Needed: a dust cover for the encoder on the back of a motor, which also forms the rear half of its cable outlet. Sizes in mm from the shaft's axis and the rear bell's back face, with X to the right and Y up as seen from the motor's front.

- Bell: 57.15 square, tapering to 56.7 at its back face, corners cut back to 18.8 from the centre lines. M2 threads, 4.2 deep, at (-14.5, 24.6) and every 90°, for M2 x 8 screws with 3.8 heads.
- Encoder: radius 23 up to 2 high, radius 22 up to 4.1, radius 22 and 32 across flats up to 13.6, with a connector out to 20 on the outlet's side, and 15 high at the axis.
- Two 6 cables, 6.8 apart, leave upward 5 behind the bell. Their grommet's neck, 9 wide, lies between 31.5 and 33 and takes their pull.
- A front cap, 24 wide, closes the outlet with two 2.9 x 13 tapping screws at (±9.1, 40.2), 5 of each in the cap.
- Room: 30 behind the bell, 46 above the axis.
- 20,000 a year; the mould has no slides.

With no slides, every hollow must open forward or backward. So the outlet is split through the cables' middles: this moulding has the rear half of one slot round both cables, open toward the cap. It is glass-filled nylon with 1.8 mm walls, stiff enough to grip the cables and hold screws.

The shell is 17.5 mm long, which leaves 0.7 mm behind the encoder. On top stands a tower 24 mm wide, rising 14.5 mm above the frame. A rib across it, 1.5 mm thick, squeezes the grommet's 9 mm neck in an 8.5 mm seat, so a pull on the cable ends there. The tower starts 5 mm back and leaves a rebate for the cap. Two 2.5 mm pilots, 9.5 mm deep, take the cap's screws.

Full-length fixing screws would be awkward. Instead the shell steps in at four bays, and the screws sit on lugs 4.5 mm thick, reached from behind. That leaves 3.5 mm of an M2 x 8 in the bell.

The model, in CadQuery:

```python
"""Encoder cover. z = 0 lies on the bell's back face, and the cover runs to -Z. Seen from the motor's front, X is to the right and Y up."""

import math
import cadquery as cq

FRAME = 57.15
HALF = FRAME / 2
REAR_L = 13.5
COVER_L = 17.5
RELIEF, RELIEF_R, CORNER_R = 18.8, 4.5, 2
STOCK = 0.4
CAST_DRAFT = 1
WALL, EDGE_R, LUG_T, LUG_EDGE_R, SHELL_DRAFT = 1.8, 0.7, 4.5, 0.5, 0.6
SCREW_BAY_SIDE, SCREW_BAY_FLOOR = 10.3, 22.3
COVER_SCREW_D = 2
COVER_SCREW_X, COVER_SCREW_Y = -14.5, HALF - 2 * COVER_SCREW_D  # two diameters or more from both edges of its lug
COVER_HOLE_D, COVER_BOSS = 2.4, 6
TOWER_W, TOWER_H, CAP_PLATE_T = 24, 14.5, 5
TOWER_TOP, TOWER_SLOT_W = HALF + TOWER_H, TOWER_W + 0.2
CAP_R = 1.2
CAP_SCREWS = [(x, TOWER_TOP - 2.9) for x in (-9.1, 9.1)]
CAP_PILOT_D = 2.5
CAP_PILOT_DEPTH = 9.5
CAP_BOSS = 5.8
CABLE_D = 6
CABLE_PITCH = 6.8
GRIP_Y, GRIP_T = 31.5, 1.5  # the rib that grips the grommet
GROMMET_WALL = 1.5
GROMMET_SQUEEZE = 0.25


def turned(point, angle):
    """A point of the XY plane, turned about the shaft."""
    c, s = math.cos(math.radians(angle)), math.sin(math.radians(angle))
    return (point[0] * c - point[1] * s, point[0] * s + point[1] * c)


def lean(length, angle):
    return length * math.tan(math.radians(angle))


def drafted(sketch, start, end, angle):
    """The sketch, full size at the height start, drawn out to the height end with draft."""
    return cq.Workplane("XY", origin=(0, 0, start)).placeSketch(sketch).extrude(end - start, taper=angle)


def rounded(points, width, height, radius):
    """Rounded rectangles centred on the points."""
    return cq.Sketch().push(points).rect(width, height).reset().vertices().fillet(radius).reset()


def panel(width, low, high, radius):
    """A rounded rectangle that lies between two heights."""
    return rounded([(0, (low + high) / 2)], width, high - low, radius)


QUARTERS = (0, 90, 180, 270)
COVER_SCREWS = [turned((COVER_SCREW_X, COVER_SCREW_Y), a) for a in QUARTERS]
CAP_SEAT_Y = HALF - lean(REAR_L + STOCK, CAST_DRAFT)  # the top of the rear bell, at its rear edge


def body_outline(inset=0, corner=CORNER_R):
    """The square with its corners relieved for the mounting bolts."""
    side, relief, relief_r = HALF - inset, RELIEF - inset, RELIEF_R + inset
    outline = cq.Workplane("XY").moveTo(side, corner - relief)
    for a in QUARTERS:
        outline = (
            outline.lineTo(*turned((side, relief - corner), a))
            .tangentArcPoint(turned((side - corner, relief), a), relative=False)
            .lineTo(*turned((relief + relief_r, relief), a))
            .tangentArcPoint(turned((relief, relief + relief_r), a), relative=False)
            .lineTo(*turned((relief, side - corner), a))
            .tangentArcPoint(turned((relief - corner, side), a), relative=False)
        )
    return cq.Sketch().face(outline.close().val())


def screw_bays(grow=0):
    """The four bays in which the cover's screws are reached. The upper one stops at the tower."""
    centres = []
    for angle in QUARTERS:
        side = SCREW_BAY_SIDE if angle else TOWER_W / 2 - lean(COVER_L - CAP_PLATE_T, SHELL_DRAFT)
        centres.append(turned((-side - 10, SCREW_BAY_FLOOR + 10), angle))
    return rounded(centres, 20 + 2 * grow, 20 + 2 * grow, 1.5 + grow)


def cable_way(width, low, high):
    """An upright slot round both cables, centred on the seam."""
    return (
        cq.Workplane("XZ", origin=(0, high, -CAP_PLATE_T))
        .slot2D(CABLE_PITCH + width, width)
        .extrude(high - low)
    )


def cover_blank():
    lugs = drafted(body_outline(), 0, -LUG_T, SHELL_DRAFT).faces("<Z").edges().fillet(LUG_EDGE_R)
    return (
        drafted(body_outline(), 0, -COVER_L, SHELL_DRAFT)
        .cut(drafted(screw_bays(), -COVER_L, -LUG_T / 2, SHELL_DRAFT))
        .union(lugs)
        .union(drafted(panel(TOWER_W, HALF - 3, TOWER_TOP, CAP_R), -CAP_PLATE_T, -COVER_L, SHELL_DRAFT))
        .edges("<Z")
        .fillet(EDGE_R)
    )


def cap_rebate():
    """The room for the cap before the tower. Its floor carries the rear of the cap's side walls, level with the bell."""
    height = TOWER_H + 3
    rebate = cq.Sketch().push([(0, CAP_SEAT_Y + height / 2)]).rect(TOWER_SLOT_W, height).reset()
    return drafted(rebate, 0, -CAP_PLATE_T, SHELL_DRAFT)


floor = WALL - COVER_L
# The walls round the bays and the bosses grow thicker toward the floor
room = drafted(body_outline(WALL, 0.8), 0, floor, SHELL_DRAFT).cut(
    drafted(screw_bays(WALL + 0.1), 0, floor, -SHELL_DRAFT)
)
# Each screw's boss runs out into the corner of the walls
bosses = rounded(
    [turned((COVER_SCREW_X - COVER_BOSS / 2, COVER_SCREW_Y + COVER_BOSS / 2), a) for a in QUARTERS],
    2 * COVER_BOSS,
    2 * COVER_BOSS,
    2,
)
under_lugs = drafted(body_outline(WALL, 0.8), 0, WALL - LUG_T, SHELL_DRAFT).cut(
    drafted(bosses, 0, WALL - LUG_T, -SHELL_DRAFT)
)

# The hollow above the grommet's rib: full width up to the shoulders, and narrower between them
shoulders = panel(TOWER_W - 2 * WALL, GRIP_Y + GRIP_T, TOWER_TOP - CAP_BOSS, 0.6)
ridge = panel(TOWER_W - 2 * CAP_BOSS, GRIP_Y + 2 * GRIP_T, TOWER_TOP - WALL, 0.6)

cover = (
    cover_blank()
    .cut(room)
    .cut(under_lugs)
    # The tower opens into the cover, and toward the cap
    .cut(cap_rebate())
    .cut(drafted(panel(TOWER_W - 2 * WALL, HALF - 4, GRIP_Y, 0.6), 0, floor, SHELL_DRAFT))
    .cut(drafted(shoulders, -CAP_PLATE_T, floor, SHELL_DRAFT))
    .cut(drafted(ridge, -CAP_PLATE_T, floor, SHELL_DRAFT))
    # What the tower and the cap leave free for the cables and the grommet
    .cut(cable_way(CABLE_D + 0.2, GRIP_Y, TOWER_TOP + 1))
    .cut(cable_way(CABLE_D + 2 * (GROMMET_WALL - GROMMET_SQUEEZE), GRIP_Y - 1, GRIP_Y + GRIP_T + 1))
    .cut(cq.Workplane("XY").pushPoints(COVER_SCREWS).circle(COVER_HOLE_D / 2).extrude(-LUG_T))
)
for x, y in CAP_SCREWS:
    pilot = cq.Solid.makeCone(
        CAP_PILOT_D / 2,
        CAP_PILOT_D / 2 - 0.09,
        CAP_PILOT_DEPTH,
        pnt=cq.Vector(x, y, -CAP_PLATE_T),
        dir=cq.Vector(0, 0, -1),
    )
    cover = cover.cut(cq.Workplane(obj=pilot))

result = cover
```
